An antenna mast on a drone stands in an upright tubular foot. We need the piece that tightens the foot on the mast and fixes the mast's heading.

The foot is 30 mm in outside diameter. Its top 30 mm are slit by a 2 mm cut so that it can close on the 25 mm mast. Measure down from the foot's rim: 13 mm below it, a 4.3 mm hole passes through one side of foot and mast, square to the slit's opening. A hand-turned M4 screw is to enter there.

Someone may knock an antenna 80 mm off the axis with 20 N, which twists the mast by 1.6 N m. The heading must not shift. The mast comes out for repairs only, and vibration is constant. Quantity: 30 a year.

Two jobs meet here, squeezing and indexing, and one split ring can do both. It is milled from a block of 6061-T6, as the lugs rule out plain turning.

The ring is 40 mm outside with a 30.05 mm bore, so it slips over the foot before it is tightened. At 26 mm high it stays within the slit length, where the foot can yield. A 7 mm gap and two 6 mm lugs let it close. Three M3 screws, 9 mm apart, cross the lugs and spread the pull over the height. One lug has clearance holes and the other is tapped, so no nuts are needed.

At mid-height a tapped M4 hole takes the hand screw, whose tip passes through foot and mast. The 1.6 N m knock puts about 130 N on that screw at the mast's wall, so even if the clamp slips, the heading can move only by the holes' play, a degree or so.

CAD program (build123d, mm):

```python
"""Mast collar. z = 0 at its mid-height, on the hand screw's axis, 13 mm below the foot's rim; +z is up."""

from build123d import *

UP = (Align.CENTER, Align.CENTER, Align.MIN)
X = Vector(1, 0, 0)
CUT = Mode.SUBTRACT
SIDES = (1, -1)
CLEAR = {3: 3.2, 4: 4.3, 5: 5.3, 6: 6.4}
SOCKET_D = 30
COLLAR_D, COLLAR_BORE, COLLAR_HIGH, COLLAR_LUG, COLLAR_SCREW_Y, COLLAR_SCREWS = 40, SOCKET_D + 0.05, 26, (9, 15, 27), -22, (-9, 0, 9)


def pair(pitch, x=0, y=0):
    return [(x + s * pitch / 2, y) for s in SIDES]


def aim(at, way):
    return Plane(origin=at, z_dir=way).location


def peg(d, at, way, length, mode=Mode.ADD):
    """A cylinder from a point along a direction."""
    with Locations(aim(at, way)):
        Cylinder(d / 2, length, align=UP, mode=mode)


def holes(d, points):
    with Locations(*points):
        Circle(d / 2, mode=CUT)


def collar_sketch():
    inner, outer, reach = COLLAR_LUG
    with BuildSketch() as ring:
        Circle(COLLAR_D / 2)
        with Locations(*pair(inner + outer, 0, -10)):
            Rectangle(outer - inner, reach - 10, align=(Align.CENTER, Align.MAX))
        fillet(ring.vertices().filter_by(lambda v: 5 < abs(v.X) and -20 < v.Y < -5), 3.2)
        holes(COLLAR_BORE, [(0, 0)])
        Rectangle(7, COLLAR_D, align=(Align.CENTER, Align.MAX), mode=CUT)
    return ring.sketch


ring = collar_sketch()
with BuildPart() as part:
    extrude(ring, COLLAR_HIGH / 2, both=True)
    for z in COLLAR_SCREWS:
        peg(CLEAR[3], (0, COLLAR_SCREW_Y, z), -X, COLLAR_D, CUT)
        peg(3, (0, COLLAR_SCREW_Y, z), X, COLLAR_D, CUT)
    peg(4, (0, 0, 0), X, COLLAR_D, CUT)

result = part.part
```
